The tiller of a walk-behind truck turns on one 3205 bearing (25 mm bore, 20.6 mm wide). You design its spindle. Heights are from the bearing's top face, up positive.

Above: a fixed bridge plate with a 45 mm hole, its top at 6.35. A felt ring glued on it, 46 to 76 mm across and 8 mm thick, should rub lightly against your part. Two 9.5 mm cheek plates, 63 mm long with inner faces 16.8 mm apart, are welded on at 22.35.

Below: a pinned collar from −20.6 to −38.6, with 8 mm dowels at −31.65, then an encoder hub with a 20 mm bore from −40 to −64. One 5 mm and two 2.5 mm leads run down the middle.

Someone may lean on the grips with 400 N, 383 mm up, or twist with 90 N m against the stop. Indoors; 200 a year.

One turned piece carries everything that swivels, with bearing seat and encoder seat cut in one chucking so that they run true to each other. It is S355, because the cheeks are welded to it.

The top is a disc, 88 mm across and 10 mm thick. It covers the felt ring and leaves room for welds round the cheeks. Its underside at 12.35 squeezes the 8 mm felt by 2 mm, which gives the tiller some drag.

A 32 mm neck passes the bridge and rests on the bearing's inner ring. Below it comes the 25 mm seat for bearing and collar, then 20 mm for the encoder.

In bending, the worst section is at the bearing's top: 400 N × 383 mm = 153 N m, or 102 MPa with the bore taken off. The 10 mm bore just takes the three leads. A cross hole for the dowels goes through both walls and is reamed after welding. A separate dowel from each side leaves the bore free.

The part in build123d (millimetres):

```python
"""Tiller spindle. z is the height above the floor; the bearing's top face is at z = 752.65."""

import math
from build123d import *

T6 = 6.35
COVER_WALL = 3
DOWEL_PRESS, RACE_PRESS = 0.03, 0.015  # a dowel's hole is reamed under size; the bearing seat's 0.015 only marks the press: turn it to k5, 25.002 to 25.011
HOOD_TOP = 762
BRIDGE_TOP = HOOD_TOP - COVER_WALL
BEARING_3205 = (25, 52, 20.6, 34)
TURNTABLE, TURNTABLE_Z, NECK_D, SPINDLE_BORE, SPINDLE_END = (88, 10), 765, 32, 10, (20, 688)
COLLAR = (54, 18)
STOP_PIN = 8
STOP_PIN_Z = 721
X = Vector(1, 0, 0)
ON_BASE = (Align.CENTER, Align.CENTER, Align.MIN)
CUT = Mode.SUBTRACT


def sin(degrees):
    return math.sin(math.radians(degrees))


def tan(degrees):
    return math.tan(math.radians(degrees))


def outline(*points):
    """A face through corners (u, v), or (u, v, radius) where they are rounded."""
    ends = []
    for k, p in enumerate(points):
        here = Vector(*p[:2])
        back, on = ((Vector(*q[:2]) - here).normalized() for q in (points[k - 1], points[(k + 1) % len(points)]))
        if len(p) < 3 or not p[2]:
            ends.append([here])
            continue
        half = back.get_angle(on) / 2
        ends.append([here + back * (p[2] / tan(half)), here + (back + on).normalized() * (p[2] / sin(half) - p[2]), here + on * (p[2] / tan(half))])
    edges = []
    for this, following in zip(ends, ends[1:] + ends[:1]):
        edges += [Edge.make_three_point_arc(*this)] if len(this) == 3 else []
        edges += [Edge.make_line(this[-1], following[0])] if (this[-1] - following[0]).length > 1e-6 else []
    return upward(Face(Wire(edges)))


def upward(face):
    return face if face.normal_at().Z > 0 else -face


def chamfered(profile):
    """The (diameter, z) corners of a turned profile, in which a third number is that corner's chamfer."""
    points = []
    for k, (d, z, *size) in enumerate(profile):
        for other in (profile[k - 1], profile[(k + 1) % len(profile)]) if size else ((),):
            way = Vector(other[0] / 2 - d / 2, other[1] - z).normalized() * size[0] if size else Vector()
            points.append((d + 2 * way.X, z + way.Y))
    return points


def turned(*profile, mode=Mode.ADD):
    """A body of revolution about z."""
    return revolve(Plane.XZ * outline(*((d / 2, z) for d, z in chamfered(profile))), Axis.Z, mode=mode)


def bosses(d, way, length, *starts, mode=Mode.ADD):
    with Locations(*(Plane(Vector(*start), z_dir=way).location for start in starts)):
        Cylinder(d / 2, length, align=ON_BASE, mode=mode)


def holes(d, way, depth, *mouths):
    bosses(d, way, depth, *mouths, mode=CUT)


RACE_Z = BRIDGE_TOP - T6 - BEARING_3205[2]
INNER_SEAT = BEARING_3205[0] + RACE_PRESS
SPINDLE_PROFILE = [(SPINDLE_BORE, SPINDLE_END[1], 0.5), (SPINDLE_END[0] - 0.02, SPINDLE_END[1], 1), (SPINDLE_END[0] - 0.02, RACE_Z - COLLAR[1]), (INNER_SEAT, RACE_Z - COLLAR[1], 1),
                   (INNER_SEAT, BRIDGE_TOP - T6), (NECK_D, BRIDGE_TOP - T6), (NECK_D, TURNTABLE_Z), (TURNTABLE[0], TURNTABLE_Z), (TURNTABLE[0], TURNTABLE_Z + TURNTABLE[1], 1),
                   (SPINDLE_BORE, TURNTABLE_Z + TURNTABLE[1], 1)]

with BuildPart() as spindle:
    turned(*SPINDLE_PROFILE)
    holes(STOP_PIN - DOWEL_PRESS, X, NECK_D, (-NECK_D / 2, 0, STOP_PIN_Z))

result = spindle.part
```
